We need the centre piece of a 215 g quadcopter, joining its four arms. Datum: centre of the underside, z up.

- Arms: carbon tubes, 5 mm outside, at 45°, 135°, 225° and 315°, axes at z = 4, inner ends 4 mm from the centre. Each carries 1.23 N of lift 110 mm out, or 6.3 N upward at 149 mm in a bad landing.
- Below: a battery tray, 80 × 30.6 mm and 2.4 mm thick, with holes for 2.5 × 10 mm screws at (±28.5, 3).
- Above, at z = 10: a 3 mm deck with holes for the same screws at (±21.5, 0) and 3.3 mm locating holes at (±24, 12).
- Ends: 7 mm square posts centred on (±36.5, ±12.5), each pair joined by a bar whose inner face is at x = ±37.
- A battery strap, 20 × 1.2 mm, crosses along y at x = 0, between this piece and the deck.

Dry use, 5 to 35 °C. Five a year.

The landing load governs. Each arm gets a socket in an 8 × 8 mm diagonal block, 17.6 mm deep along its axis. The 6.3 N then presses on the bore at 3.4 MPa at most, which PETG carries easily.

I print it solid and upright, then drill the sockets to 5.1 mm in one jig, because printed holes are neither round nor aligned enough. The 0.1 mm leaves room for epoxy, and 1.45 mm of wall remains around the tube.

A channel 21 mm wide and 2 mm deep in the top lets the strap pass under the deck. The hub is solid between the sockets there, since the strap pulls down on it. Elsewhere 1.6 mm walls and a spine save weight.

Tongues 17.4 mm wide reach between the posts and locate them with 0.3 mm of play. Two 3 mm pins place the deck. Bosses 6 mm across take the screws in 2.1 mm pilot holes.

The part in CadQuery (millimetres):

```python
"""Hub."""

import math
import cadquery as cq

ARM_D = 5
ARM_ROOT = 4  # from the centre to an arm's inner end
ARM_ANGLES = (135, 45, -45, -135)
BORE_PLAY = 0.1  # room for the epoxy round the arms in their drilled sockets
FIT = 0.3  # between printed pieces
LEAD_IN = 0.4
WALL = 1.6
CSK_PILOT = 2.1
CSK_SHORT = 10
BODY_L, BODY_W, SIDE_W = 80, 32, 30.6
POST = 7
POST_BAR_T = 3
CORE_L = BODY_L - 2 * POST - 2 * FIT  # hub and deck, between the post frames
HUB_H, HUB_AXIS = 10, 4
SOCKET_W, SOCKET_H = 8, 8
HUB_BOSS_D, DECK_SCREW_X = 6, 21.5
TRAY_SCREWS = [(-28.5, 3), (28.5, 3)]  # to one side, so that the hub fits one way only
DECK_PINS, DECK_PIN_D, DECK_PIN_H = [(-24, 12), (24, 12)], 3, 2.4
DECK_T = 3
BOSS_D = 5  # under the deck's pins
TRAY_T = 2.4
STRAP_W = 20
STRAP_ROOM = 0.5
ON_BASE = (True, True, False)
DECK_SCREWS = [(-DECK_SCREW_X, 0), (DECK_SCREW_X, 0)]
CSK_DEPTH = CSK_SHORT + 1


def polar(r, angle, z=0):
    return cq.Vector(r * math.cos(math.radians(angle)), r * math.sin(math.radians(angle)), z)


tongues = cq.Workplane().box(
    BODY_L - 2 * (POST_BAR_T + FIT), BODY_W - 2 * (POST + FIT), HUB_H, centered=ON_BASE
)  # tongues that locate the post frames
hub = (
    cq.Workplane()
    .box(CORE_L, SIDE_W, HUB_H, centered=ON_BASE)
    .union(tongues)
    .cut(cq.Workplane().box(CORE_L - 2 * WALL, SIDE_W - 2 * WALL, HUB_H, centered=ON_BASE))
    .union(cq.Workplane().pushPoints(DECK_SCREWS + TRAY_SCREWS).circle(HUB_BOSS_D / 2).extrude(HUB_H))
    .union(cq.Workplane().pushPoints(DECK_PINS).circle(BOSS_D / 2).extrude(HUB_H))
)

sockets = cq.Workplane().box(CORE_L, WALL, SOCKET_H, centered=ON_BASE)  # spine
for angle in ARM_ANGLES[:2]:
    socket = cq.Workplane().box(CORE_L, SOCKET_W, SOCKET_H, centered=ON_BASE)
    sockets = sockets.union(socket.rotate((0, 0, 0), (0, 0, 1), angle))
for y in (-SIDE_W / 2, SIDE_W / 2):
    # solid between the sockets, under the strap
    sockets = sockets.union(cq.Workplane().center(0, y).polygon(4, SIDE_W).extrude(SOCKET_H))
sockets = sockets.intersect(cq.Workplane().box(CORE_L, SIDE_W, SOCKET_H, centered=ON_BASE))
hub = hub.union(sockets)

# channel for the strap
hub = hub.cut(
    cq.Workplane(origin=(0, 0, SOCKET_H)).box(STRAP_W + 2 * STRAP_ROOM, BODY_W, HUB_H, centered=ON_BASE)
)

for a in ARM_ANGLES:
    plane = cq.Plane(origin=polar(ARM_ROOT, a, HUB_AXIS), xDir=(0, 0, 1), normal=polar(1, a))
    hub = hub.cut(cq.Workplane(plane).circle((ARM_D + BORE_PLAY) / 2).extrude(BODY_W))

top = cq.Workplane(origin=(0, 0, HUB_H))
hub = (
    hub.union(top.pushPoints(DECK_PINS).circle(DECK_PIN_D / 2).extrude(DECK_PIN_H))
    .faces(">Z")
    .edges()
    .chamfer(LEAD_IN)
)
hub = hub.cut(
    cq.Workplane(origin=(0, 0, HUB_H))
    .pushPoints(DECK_SCREWS)
    .circle(CSK_PILOT / 2)
    .extrude(-(CSK_DEPTH - DECK_T))
)
hub = hub.cut(cq.Workplane().pushPoints(TRAY_SCREWS).circle(CSK_PILOT / 2).extrude(CSK_DEPTH - TRAY_T))

result = hub
```
